- The turning part of a pump's speed switch: three positions, 45° apart, set by a hand knob.
- Datum: the axis and the base's top face.
- It carries a live metal bridge, 15 × 5 mm, from 2.5 mm behind the axis to 12.5 mm out; its top is 1.5 mm high. A spring, 3 mm across and 6.5 mm long, stands on it 4.8 mm out.
- Detent: two 4 mm balls with a 3.8 mm spring between them, 6.3 mm high and square to the bridge. They press outward with up to 13.5 N on a cam whose crests are 8 mm from the axis, above 3.9 mm.
- End stops: 4 mm pegs, 11.6 mm along and 6.1 mm beside the bridge's centreline at ±45°.
- Cover: 14.5 mm inner radius, roof at 10 mm, 6.3 mm stem hole, and an O-ring of 1.5 mm cord in an 8.4 mm recess.
- Knob: 6 mm bore, flat 1.5 mm off-axis, from 14 to 21 mm high.
- 100,000 a year.

This part holds live metal next to a knob that people touch, so it is moulded in flame-retardant nylon, PA6-GF30 V0.

- **Arm:** 18 × 8 mm and 3.4 mm high, so it passes under the cam. Its pocket has 0.1 mm a side round the bridge. The arm's flanks meet the stops about 0.1 mm past the end positions, so the balls, not the stops, set each speed.
- **Contact spring:** a blind 3.2 mm bore, closed at 8 mm, keeps the live spring away from the stem.
- **Detent:** a 4.2 mm cross bore guides both balls. One spring serves both, so their side forces on the stem cancel. The body round it is about 15.5 mm across, inside the cam's 16 mm crests.
- **Walls:** I shape the body as a barrel and a tower round the two bores, mostly 1.1 to 1.4 mm thick, instead of a solid lump that would sink. Under the cross bore, a block about 7 × 5 mm and 4.1 mm thick on each side of the pocket would still sink. So each has a recess from below, 4.4 mm wide, from 4.0 to 6.2 mm off the bridge's centreline and 2.8 mm deep, which leaves 1.3 mm under the bore.
- **Stem:** 6.08 mm, tight in the knob, with a flat to drive it. The O-ring is squeezed about 23%.

The pocket, recesses and spring bore open downward; a slide forms the cross bore.

CAD program (CadQuery, mm):

```python
"""Switch rotor."""

import math
import cadquery as cq

DRAFT = math.tan(math.radians(1))
PRESS = 0.04  # the stem is larger than the knob's bore by twice this
SWITCH_H = 10
SWITCH_PLAY = 0.1
TRACK_R = 10
BRIDGE_W = 5
BRIDGE_T = 0.5
DIMPLE_H = 1
ARM_H = 3.4
CAM_R = 8
BALL_D = 4
BALL_BORE = 4.2
BALL_Z = 6.3
SWITCH_SPRING, SPRING_X = dict(wire=0.4, outer=3, active_coils=7, free_length=7.8, fitted_length=6.5), 4.8  # 1.3 N on each contact
STEM_D = 6
STEM_FLAT = 1.5
STEM_GRIP = 6.5
KNOB_Z = 14


def peg(d, root, tip, degrees=1):
    """A drafted boss or core pin along z, d across at its tip."""
    root_r = d / 2 + abs(tip - root) * degrees * DRAFT
    return (
        cq.Workplane("XZ")
        .polyline([(0, root), (root_r, root), (d / 2, tip), (0, tip)])
        .close()
        .revolve(360, (0, 0), (0, 1))
    )


def flatted(d, length, flat, flat_length):
    """A round with a driving flat on its first length."""
    cutter = cq.Workplane("XY").box(d, d, flat_length, centered=(True, True, False))
    return cq.Workplane("XY").circle(d / 2).extrude(length).cut(cutter.translate((flat + d / 2, 0, 0)))


top, roof = KNOB_Z + STEM_GRIP, SWITCH_H - SWITCH_PLAY

# barrel for the detent, tower for the contact spring
barrel_x, barrel_y = (BALL_D + 3) / 2, CAM_R + 1
tower_x, tower_y = CAM_R + 1, (BRIDGE_W + 1) / 2
rotor = (
    cq.Workplane("XY", origin=(0, 0, SWITCH_PLAY))
    .polyline(
        [
            (-barrel_x, -barrel_y),
            (barrel_x, -barrel_y),
            (barrel_x, -tower_y),
            (tower_x, -tower_y),
            (tower_x, tower_y),
            (barrel_x, tower_y),
            (barrel_x, barrel_y),
            (-barrel_x, barrel_y),
        ]
    )
    .close()
    .extrude(SWITCH_H, taper=0.6)
    .intersect(peg(2 * CAM_R - 0.5, 0, roof - 0.3, 0.6))
)

arm = (
    cq.Workplane("XY", origin=(TRACK_R / 2, 0, SWITCH_PLAY))
    .placeSketch(cq.Sketch().rect(TRACK_R + BRIDGE_W + 3, BRIDGE_W + 3).vertices().fillet(2))
    .extrude(ARM_H - SWITCH_PLAY, taper=0.6)
)
rotor = rotor.union(arm)

# shoulder under the cover's roof
shoulder = cq.Workplane("XY", origin=(0, 0, roof)).slot2D(STEM_D + 3, STEM_D + 0.5, 90).extrude(-1)
rotor = rotor.union(shoulder)

stem = (
    flatted(STEM_D + 2 * PRESS, STEM_GRIP, STEM_FLAT, STEM_GRIP)
    .rotate((0, 0, 0), (1, 0, 0), 180)
    .translate((0, 0, top))
)
rotor = rotor.union(stem).union(peg(STEM_D + 2 * PRESS, roof, KNOB_Z, 0.6))

# pocket that drives the bridge
pocket = (
    cq.Workplane("XY", origin=(TRACK_R / 2, 0, 0))
    .rect(TRACK_R + BRIDGE_W + 0.2, BRIDGE_W + 0.2)
    .extrude(2)
    .edges("|Z")
    .fillet(1)
)
spring_bore = peg(
    SWITCH_SPRING["outer"] + 0.2, 0, DIMPLE_H + BRIDGE_T + SWITCH_SPRING["fitted_length"], 0.6
).translate((SPRING_X, 0, 0))
ball_bore = cq.Workplane("XZ", origin=(0, 0, BALL_Z)).circle(BALL_BORE / 2).extrude(CAM_R, both=True)

# recesses beside the pocket, which leave 1.3 under the cross bore instead of a lump that would sink
for side in (1, -1):
    recess = (
        cq.Workplane("XY", origin=(0, side * 5.1, 0))
        .placeSketch(cq.Sketch().rect(4.4, 2.2).vertices().fillet(0.5))
        .extrude(BALL_Z - BALL_BORE / 2 - 1.3, taper=0.6)
    )
    rotor = rotor.cut(recess)

result = rotor.cut(pocket).cut(spring_bore).cut(ball_bore)
```
